The flight controller of a drone must be kept from the rotors' vibration, which starts at about 35 Hz in a hover without payload. This piece carries it on soft mounts. Datum: the centre of the mount pattern, on the top of the deck below.

- Controller: 64 × 44 × 17 mm, 75 g, the 64 along the body. It is held by foam tape and must peel off for service.
- Mounts: four silicone balls, 11 mm across, at ±40 mm along and ±22 mm across. Each has a 6 mm neck for a sheet 1.5 mm thick, its underside 8 mm above the deck, and a 9 mm lip above the sheet.
- Room: 38 mm up to the next deck, 68 mm across between the frame's ribs, and a radio 61 mm behind the centre.
- 60 a year.

The soft mounts snap into 6 mm holes in 1.5 mm sheet, so a laser-cut plate of 7075 needs nothing more than its outline and holes.

The plate is 94 × 58 mm. That puts 7 mm from each mount's centre to the edges, and the corners have the same 7 mm radius, so 4 mm of metal is left round each hole. It stays 5 mm clear of each rib and 14 mm clear of the radio, which leaves it room to sway. The mounts' lips end 3.5 mm from the controller's case.

A window of 40 × 20 mm lightens the middle. The controller still rests on a border 12 mm wide all round, about 2,000 mm² for the tape, which is ample for 75 g. The plate weighs about 19 g. With the controller on it, the top is 26.5 mm above the deck, plus the tape, so it is well clear of the next deck. It is anodised.

It isn't yet shown that the mounts keep out the vibration. For that, the plate and controller must bounce on them at no more than about half of 35 Hz, and at 17.5 Hz their 94 g would press the mounts down by 0.8 mm. The mounts' stiffness isn't given, so load four of them with 94 g before the plate is made. If they sink less than 0.8 mm, they must be softer or the plate heavier.

CAD program (build123d, mm):

```python
"""Avionics tray. Its underside is at z = 0, 8 mm above the brief's datum."""

from build123d import *

DECK_T = 1.5
TRAY = (94, 58)
TRAY_DAMPERS = [(x, y) for x in (40, -40) for y in (22, -22)]
TRAY_DAMPER = (11, 8, 6)
AUTOPILOT = (64, 44, 17)


def tray_sketch():
    with BuildSketch() as sketch:
        RectangleRounded(*TRAY, 7)
        with Locations(*TRAY_DAMPERS):
            Circle(TRAY_DAMPER[2] / 2, mode=Mode.SUBTRACT)
        RectangleRounded(AUTOPILOT[0] - 24, AUTOPILOT[1] - 24, 5, mode=Mode.SUBTRACT)
    return sketch.sketch


sketch = tray_sketch()
thickness = DECK_T

with BuildPart() as piece:
    extrude(sketch, thickness, dir=(0, 0, 1))

result = piece.part
```
